In a signal tower's light module, two of these pieces join the lamp's end contacts to two upright 1.2 mm wires; with three modules that makes 120,000 pieces a year. Take the wire's axis as datum. A plastic pad with a 1.8 mm stud stands 3 mm from it towards the lamp, and supports the piece out to 4.45 mm. The lamp's contact, a dome of 2 mm radius, lies 17.8 mm away, with the other pole's dome 6.4 mm beside it. Lamps vary: the dome sits 1.9 mm below the pad's top with a mid-length cap, up to 0.7 mm lower with the shortest and 1 mm higher with the longest. Every lamp needs at least 1 N. The joint to the wire must need no solder, and the current is 45 mA.

The lamps' 1.7 mm spread calls for a long, soft leaf. From the pad's edge to the dome there are 13.4 mm. In 0.25 mm strip, 5.2 mm wide at the root, 3EId/L³ gives about 1.3 N at 0.8 mm of travel and 4 N at 2.5 mm. Bronze strip of the same size would press the shortest cap with only some 0.7 N, so the material is stainless spring steel 301, nickelled for contact.

The arm is shown bent down by 8 degrees, as a mid-length lamp holds it; free, it hangs 6.5 degrees lower. It tapers to 3.2 mm at the tip, which keeps about 2.6 mm between the two poles.

At the other end a slot 1 mm wide bites the 1.2 mm wire, led in by a 1.6 mm mouth. A 1.9 mm hole takes the stud, which is staked over. A progressive die cuts and bends it from strip.

CAD program (CadQuery, mm):

```python
"""Lamp contact. Leaf spring whose claw grips a wire"""

import math

import cadquery as cq

STUD_HOLE = 1.9
WIRE_D = 1.2
LEAF_T, LEAF_W, LEAF_END_W, LEAF_BEND, LEAF_BEND_R = 0.25, 5.2, 3.2, 8, 1.5
CLAW_L, CLAW_W, CLAW_MOUTH = 1.2, 1, 1.6  # the claw's slot bites into its wire
LEAF_SHOULDER = 1.5
LEAF_ROOT = 4.5
LEAF_ARM = 15.5
STUD_X = 3
CLAW_EDGE = [(-CLAW_L - 0.5, CLAW_MOUTH / 2), (-CLAW_L, CLAW_MOUTH / 2), (-WIRE_D / 2, CLAW_W / 2), (WIRE_D / 2, CLAW_W / 2), (WIRE_D * 0.75, 0.2)]


def leaf_outline(tip):
    """One edge of the leaf, from the claw to the tip."""
    return [(-CLAW_L, LEAF_END_W / 2), (LEAF_SHOULDER, LEAF_W / 2), (LEAF_ROOT + 1, LEAF_W / 2), (tip, LEAF_END_W / 2)]


def bend_point(radius, angle):
    """A point of the bend, at an angle from the leaf's root."""
    a = math.radians(angle)
    return (LEAF_ROOT + radius * math.sin(a), radius * math.cos(a) - LEAF_BEND_R)


edge = leaf_outline(LEAF_ROOT + LEAF_ARM + 0.2)
outline = (
    cq.Workplane("XY")
    .polyline([(x, -y) for x, y in edge] + edge[::-1])
    .close()
    .moveTo(STUD_X, 0)
    .circle(STUD_HOLE / 2)
    .extrude(LEAF_W, both=True)
)
claw = (
    cq.Workplane("XY")
    .polyline([(x, -y) for x, y in CLAW_EDGE] + CLAW_EDGE[::-1])
    .close()
    .extrude(LEAF_W, both=True)
)

back_r = LEAF_BEND_R + LEAF_T
leaf = (
    cq.Workplane("XZ")
    .moveTo(-CLAW_L, 0)
    .lineTo(LEAF_ROOT, 0)
    .threePointArc(bend_point(LEAF_BEND_R, LEAF_BEND / 2), bend_point(LEAF_BEND_R, LEAF_BEND))
    .polarLine(LEAF_ARM, -LEAF_BEND)
    .polarLine(LEAF_T, 90 - LEAF_BEND)
    .lineTo(*bend_point(back_r, LEAF_BEND))
    .threePointArc(bend_point(back_r, LEAF_BEND / 2), (LEAF_ROOT, LEAF_T))
    .lineTo(-CLAW_L, LEAF_T)
    .close()
    .extrude(LEAF_W, both=True)
    .intersect(outline)
    .cut(claw)
)

result = leaf
```
